- Middle stage of a toy-size gearmotor: takes 3:1 from one gear and passes 2:1 to the next. Module 0.5, 20° pressure angle.
- It runs loose on the output shaft, which tapers from 5.61 to 5.74 mm diameter along it, thicker toward the top.
- Heights are from the case's parting plane: it rests on a ledge at -0.7, and the output gear begins at 5.7.
- Both mates turn on a pin 12 mm away. The driver is an acetal pinion of 12 teeth, shift +0.3, from -2.9 to 2.1. The driven wheel is acetal, 32 teeth, shift -0.4, from 3.2 to 4.9.
- Crown teeth pass below, up to -1.65.
- Torque 10 mN m at stall; about 420 rpm; greased once.
- 40,000 a year.

The ratios and mates call for a 36-tooth wheel and a 16-tooth pinion, and moulding makes both in one piece. Nylon runs here because both mating gears are acetal, and unlike plastics wear each other less.

The wheel takes shift -0.3 and the pinion +0.4, so each pair keeps its 12 mm centres. The positive shift also thickens the pinion's teeth and lifts their roots away from the bore. That matters: the bore is 5.89 mm, to run 0.15 mm clear of the shaft's thick end, and only 0.63 mm of wall is left under the roots.

At stall the pinion's teeth carry 10 / 4 = 2.5 N, which is light for a 1.7 mm wide mesh.

The wheel is 2.3 mm wide and ends 1.5 mm below the next wheel. The whole gear is 6.2 mm high in a 6.4 mm space, so it floats 0.2 mm. The shaft is one piece with the output gear above, so it enters at the top mouth, thin end first: at most 5.4 mm in a 5.89 mm bore, which needs no lead-in. The one at the lower mouth plays no part in assembly and does no harm.

The part in FreeCAD (millimetres):

```python
"""Second gear."""

import math

import FreeCAD as App
import Part
from FreeCAD import Vector

least_draft = 0.6
shaft_d = 5.4
shaft_end = 18.4
flats_l = 8
gear_play = 0.15
lead_in = 0.3
module, pressure_angle, tooth_thinning, wheel_addendum = 0.5, 20, 0.05, 1.1
first_mesh = (12, 36, 0.3)
second_mesh = (16, 32, 0.4)
second_levels = (-0.6, 1.7, 5.6)  # underside, wheel, pinion


def tan(degrees):
    return math.tan(math.radians(degrees))


def polar(radius, angle, z):
    return Vector(radius * math.cos(angle), radius * math.sin(angle), z)


def half_tooth(teeth, shift, radius):
    """Half the angle that an involute tooth takes up at that radius."""
    alpha, pitch_r = math.radians(pressure_angle), module * teeth / 2
    roll = math.acos(min(pitch_r * math.cos(alpha) / radius, 1))
    thickness = module * (math.pi / 2 + 2 * shift * math.tan(alpha)) - tooth_thinning
    return thickness / 2 / pitch_r + math.tan(alpha) - alpha - math.tan(roll) + roll


def spur(teeth, shift, z, turn=0, addendum=1, dedendum=1.25):
    """A spur gear's outline at height z, turned by that part of a pitch."""
    pitch_r = module * teeth / 2
    tip, root = pitch_r + module * (shift + addendum), pitch_r + module * (shift - dedendum)
    start = max(root, pitch_r * math.cos(math.radians(pressure_angle)))
    radii, step = (start, (start + tip) / 2, tip), 2 * math.pi / teeth
    foot = half_tooth(teeth, shift, start)
    edges = []
    for k in range(teeth):
        middle = (k + turn) * step
        rising = [polar(r, middle - half_tooth(teeth, shift, r), z) for r in radii]
        falling = [polar(r, middle + half_tooth(teeth, shift, r), z) for r in reversed(radii)]
        if start > root:
            edges.append(Part.makeLine(polar(root, middle - foot, z), rising[0]))
        edges.append(Part.Arc(*rising).toShape())
        edges.append(Part.makeLine(rising[-1], falling[0]))
        edges.append(Part.Arc(*falling).toShape())
        if start > root:
            edges.append(Part.makeLine(falling[-1], polar(root, middle + foot, z)))
        edges.append(Part.makeLine(polar(root, middle + foot, z), polar(root, middle + step - foot, z)))
    return Part.Face(Part.Wire(edges))


def bore(d, bottom, top):
    """A through bore with a lead-in at its lower mouth."""
    mouth = Part.makeCone(d / 2 + lead_in, d / 2, lead_in, Vector(0, 0, bottom))
    return mouth.fuse(Part.makeCylinder(d / 2, top - bottom - lead_in, Vector(0, 0, bottom + lead_in)))


def journal_d(z):
    """The output shaft's diameter below its gear, where it is drafted from the flats up."""
    return shaft_d + 2 * (z + shaft_end - flats_l) * tan(least_draft)


wheel_mesh = first_mesh
pinion_mesh = second_mesh
levels = second_levels
bore_d = journal_d(second_levels[2]) + gear_play
turn = 0

under, wheel, pinion = levels
gear = spur(wheel_mesh[1], -wheel_mesh[2], under, turn, wheel_addendum).extrude(Vector(0, 0, wheel - under))
gear = gear.fuse(spur(pinion_mesh[0], pinion_mesh[2], wheel, turn).extrude(Vector(0, 0, pinion - wheel)))
gear = gear.cut(bore(bore_d, under, pinion)).removeSplitter()

result = gear
Part.show(result)
```
